A serving robot holds its tray on two fixed arms. This is the left one's level part, from elbow to hand.

Datum: the elbow, where the arms' centre lines cross.
- The upper arm is a 50 x 80 mm tube that rises backward, 20 degrees off upright. The joint should look like one bent tube.
- On both sides a 2 mm disc joins the two. Its centre lies 3 mm up along the joint; six M4 screws stand evenly on a 62 mm circle, the first square to the joint, three for this part. A 14 mm pin crosses at the centre.
- The arm ends 204 mm ahead. The hand, a sheet with nuts, lies inside the outer wall: M4 at 11 and 25 mm from the end, 26 mm above and below the middle.
- An M3 screw for a cover: top, 16 mm from the end, 7 mm inward.
- Load: 57 N, 287 mm ahead.
- A 3 mm cable runs through.
- 60 a year.

To look like one bent tube, the forearm takes the upper arm's 50 x 80 mm section and is mitred. The arms meet at 110 degrees, so each is cut 35 degrees off square. I saw it from aluminium tube, 232 mm long below and 176 mm above.

The elbow carries 57 x 0.287 = 16.4 N m. Of the three screws on each side, the two outer ones lie 27 mm from the group's middle and take nearly all of it: 16,400 / (4 x 27) = 152 N each. That is little, but they need thread, because no hand reaches inside. So the wall is 4 mm, which gives M4 over five turns. In bending the tube is hardly loaded.

Half of a 14.2 mm notch in each side of the mitre receives the pin. At the wrist, the outer wall has four 4.5 mm clearance holes for the hand's screws, and the top one of 3.4 mm. The inside stays open for the cable.

CAD program (build123d, mm):

```python
"""Left forearm."""

import math
from collections import namedtuple
from build123d import *

SIDES = (1, -1)  # the robot's left (+x) and right


def sin(degrees):
    return math.sin(math.radians(degrees))


def cos(degrees):
    return math.cos(math.radians(degrees))


def tan(degrees):
    return math.tan(math.radians(degrees))


def circle_of(radius, count, start=0):
    return [(radius * cos(start + 360 * k / count), radius * sin(start + 360 * k / count)) for k in range(count)]


PITCH = {3: 0.5, 4: 0.7, 5: 0.8, 6: 1, 8: 1.25}
CLEAR = {3: 3.4, 4: 4.5, 5: 5.5, 6: 6.6, 8: 9}
Bore = namedtuple("Bore", "at along d depth tap drilled", defaults=(False, 0))


def bores(holes):
    """The solids that these holes take away."""
    solids = []
    for h in holes:
        way = Vector(h.along).normalized()
        solids.append(Solid.make_cylinder(h.d / 2, h.depth + 1, Plane(Vector(h.at) - way, z_dir=way)))
        if h.drilled:
            solids.append(Solid.make_cylinder((h.d - PITCH[h.d]) / 2, h.drilled, Plane(h.at, z_dir=way)))
    return solids


SHOULDER_Y, SHOULDER_Z = 5, 906
TUBE_WIDE = 50
TUBE_DEEP = 80
TUBE_WALL = 4
TUBE_R = 1
ARM_LEAN, ELBOW_Z, WRIST_Y = 20, 788, -242
MITRE = (90 - ARM_LEAN) / 2
UPPER_LONG = (SHOULDER_Z - ELBOW_Z) / cos(ARM_LEAN)  # shoulder to elbow
ELBOW_Y = SHOULDER_Y - UPPER_LONG * sin(ARM_LEAN)
FORE_LONG = ELBOW_Y - WRIST_Y
DISC_SHIFT = 3
DISC_SCREW_R = 31
DISC_AT = (-DISC_SHIFT * sin(MITRE), DISC_SHIFT * cos(MITRE))  # y, z from the elbow, along the mitre
DISC_SCREWS = circle_of(DISC_SCREW_R, 6, MITRE)
FORE_SCREWS = DISC_SCREWS[2:5]
ELBOW_NOTCH = 14.2
HAND_SCREWS = [(y, z) for y in (-217, -231) for z in (26, -26)]  # y in the product, z from the forearm's middle
WRIST_SCREW = (-7, -226)  # x outward from the forearm's middle, y in the product


def elbow_holes(spots):
    return [Bore((wall * TUBE_WIDE / 2, y, z), (-wall, 0, 0), 4, TUBE_WALL, True) for wall in SIDES for y, z in spots]


def forearm_holes(side):
    return [
        *elbow_holes([(DISC_AT[0] + y, DISC_AT[1] + z) for y, z in FORE_SCREWS]),
        *[Bore((side * TUBE_WIDE / 2, y - ELBOW_Y, z), (-side, 0, 0), CLEAR[4], TUBE_WALL) for y, z in HAND_SCREWS],
        Bore((side * WRIST_SCREW[0], WRIST_SCREW[1] - ELBOW_Y, TUBE_DEEP / 2), (0, 0, -1), CLEAR[3], TUBE_WALL),
    ]


def tube_section():
    with BuildSketch() as section:
        RectangleRounded(TUBE_WIDE, TUBE_DEEP, TUBE_R)
        Rectangle(TUBE_WIDE - 2 * TUBE_WALL, TUBE_DEEP - 2 * TUBE_WALL, mode=Mode.SUBTRACT)
    return section.sketch


side = 1

half, slant = TUBE_DEEP / 2, TUBE_DEEP / 2 * tan(MITRE)
with BuildPart() as arm:
    extrude(Plane.XZ * tube_section(), amount=FORE_LONG, both=True)
    with BuildSketch(Plane.YZ):
        Polygon((-FORE_LONG, -half), (slant, -half), (-slant, half), (-FORE_LONG, half), align=None)
        with Locations(DISC_AT):
            Circle(ELBOW_NOTCH / 2, mode=Mode.SUBTRACT)
    extrude(amount=TUBE_WIDE, both=True, mode=Mode.INTERSECT)
    add(bores(forearm_holes(side)), mode=Mode.SUBTRACT)

result = arm.part
```
